- Fixes a camera or phone holder on a slotted rail, and stays in the rail when the camera is off.
- Datum: underside of the rail's web, distances upward.
- Web: 4.5 mm thick, with slots 5.2 mm wide. The screw gets in through a 1/4-20 tapped hole that opens into the slot, then slides along.
- The camera's base lies at 5.1 mm. Its socket is 1/4-20, and the screw must stand 4 to 5 mm into it.
- Below the web is a recess 4.5 mm deep and 19 mm wide; nothing may stand out of it, since the rail slides on a flat floor.
- Holds a 3 kg camera in any position. Tightened in the field without special tools.
- Rain and sweat.
- 5,000 a year.

To be captive, the screw needs a thread wider than the slot and a neck narrower than it. The neck is 4.6 mm thick, which slides in the 5.2 mm slot, and 5.2 mm long, so that the thread lies wholly above the 4.5 mm web. The 1/4-20 thread then can't fall back through.

The thread is 4.6 mm long and ends 4.7 mm above the camera's base, inside the 4 to 5 mm allowed. A 0.6 mm chamfer helps it find the socket.

The head is 12 mm across, so it bears on about 3.4 mm of web at either side of the slot. At 3.5 mm high it stays 1 mm inside the recess. A slot 2 mm wide and 1.6 mm deep takes a coin.

It is turned in one piece from stainless 303, which needs no coating that a coin could scratch off.

The part in FreeCAD (millimetres):

```python
"""Mounting screw. A necked 1/4-20 UNC camera screw; it stands out only as far as ISO 1222 allows."""

import FreeCAD as App
import Part
from FreeCAD import Vector

QUARTER = 6.35
EDGE = 0.3
MOUNT_HEAD, MOUNT_HEAD_H, MOUNT_NECK, MOUNT_NECK_L, MOUNT_THREAD_L = 12, 3.5, 4.6, 5.2, 4.6
COIN_SLOT, COIN_SLOT_H = 2, 1.6

top = MOUNT_NECK_L + MOUNT_THREAD_L
profile = Part.makePolygon([
    Vector(0, 0, -MOUNT_HEAD_H),
    Vector(MOUNT_HEAD / 2 - EDGE, 0, -MOUNT_HEAD_H),
    Vector(MOUNT_HEAD / 2, 0, -MOUNT_HEAD_H + EDGE),
    Vector(MOUNT_HEAD / 2, 0, 0),
    Vector(MOUNT_NECK / 2, 0, 0),
    Vector(MOUNT_NECK / 2, 0, MOUNT_NECK_L),
    Vector(QUARTER / 2, 0, MOUNT_NECK_L),
    Vector(QUARTER / 2, 0, top - 2 * EDGE),
    Vector(QUARTER / 2 - 2 * EDGE, 0, top),
    Vector(0, 0, top),
    Vector(0, 0, -MOUNT_HEAD_H),
])
screw = Part.Face(profile).revolve(Vector(0, 0, 0), Vector(0, 0, 1), 360)

coin_slot = Part.makeBox(
    2 * MOUNT_HEAD, COIN_SLOT, COIN_SLOT_H,
    Vector(-MOUNT_HEAD, -COIN_SLOT / 2, -MOUNT_HEAD_H),
)

result = screw.cut(coin_slot)
Part.show(result)
```
